This rail is one of a pair in the frame that carries the tilting top of a patient trolley. Quantity: 400 a year.

Take the tilt shaft's axis as zero, with distances measured toward the foot end.
- At 0, a 20 mm shaft passes through both rails. A 28 mm round tube around it is welded between their inner faces.
- From 282 to 362 mm, the rail stands on a post 40 mm wide whose top is 20 mm below the axis. The faces are flush.
- From 302 to 342 mm, a cross tube meets the inner face, its top 20 mm above the axis.
- From 55 to 282 mm, a triangular plate is welded under the rail and to the post.

With a heavy patient on one side edge, the shaft presses one rail down with about 3.2 kN. Both shaft holes must line up. The rail is cleaned with wet cloths, so close its ends.

The post and cross tube ask for a rail 40 mm wide and 40 mm high. I use square tube with a 2.5 mm wall in S355, sawn, reamed, welded and powder coated, with a plug in each end.

The rail is a cantilever from the post. Without counting the triangular plate, 3.2 kN × 282 mm = 902 N·m. The tube's section modulus is about 4,200 mm³, so the stress is 215 MPa against a yield of 355. The plate lowers this further.

The shaft hole is 20.3 mm and leaves almost 10 mm of wall above and below. It lies at the load, where the cantilever's bending starts from nothing.

The tube is 464 mm long. It runs 12 mm past the post, which gives the weld a ledge, and 90 mm past the shaft at the other end. A mandrel through both rails keeps the holes in line while the frame is welded, and the holes are masked from the powder.

The model, in FreeCAD:

```python
"""Middle rail."""

import FreeCAD as App
import Part
from FreeCAD import Vector

SQUARE = (40, 40, 2.5)  # w, h, wall
CORNER = 1.5  # inside corner radius of the tube
SHAFT_HOLE = 20.3
TILT_X = -322
MID_RAIL_X = (-412, 52)


def rounded_bar(w, h, radius, start, end):
    """A bar along x, centred on the axis, with its long edges rounded."""
    bar = Part.makeBox(end - start, w, h, Vector(start, -w / 2, -h / 2))
    long_edges = [e for e in bar.Edges if abs(e.tangentAt(e.FirstParameter).x) > 0.5]
    return bar.makeFillet(radius, long_edges)


def box_tube(section, start, end):
    """A sawn tube along x."""
    w, h, wall = section
    bore = rounded_bar(w - 2 * wall, h - 2 * wall, CORNER, start, end)
    return rounded_bar(w, h, wall + CORNER, start, end).cut(bore)


rail = box_tube(SQUARE, *[x - TILT_X for x in MID_RAIL_X])
shaft = Part.makeCylinder(
    SHAFT_HOLE / 2, 2 * SQUARE[0], Vector(0, -SQUARE[0], 0), Vector(0, 1, 0)
)

result = rail.cut(shaft)
Part.show(result)
```
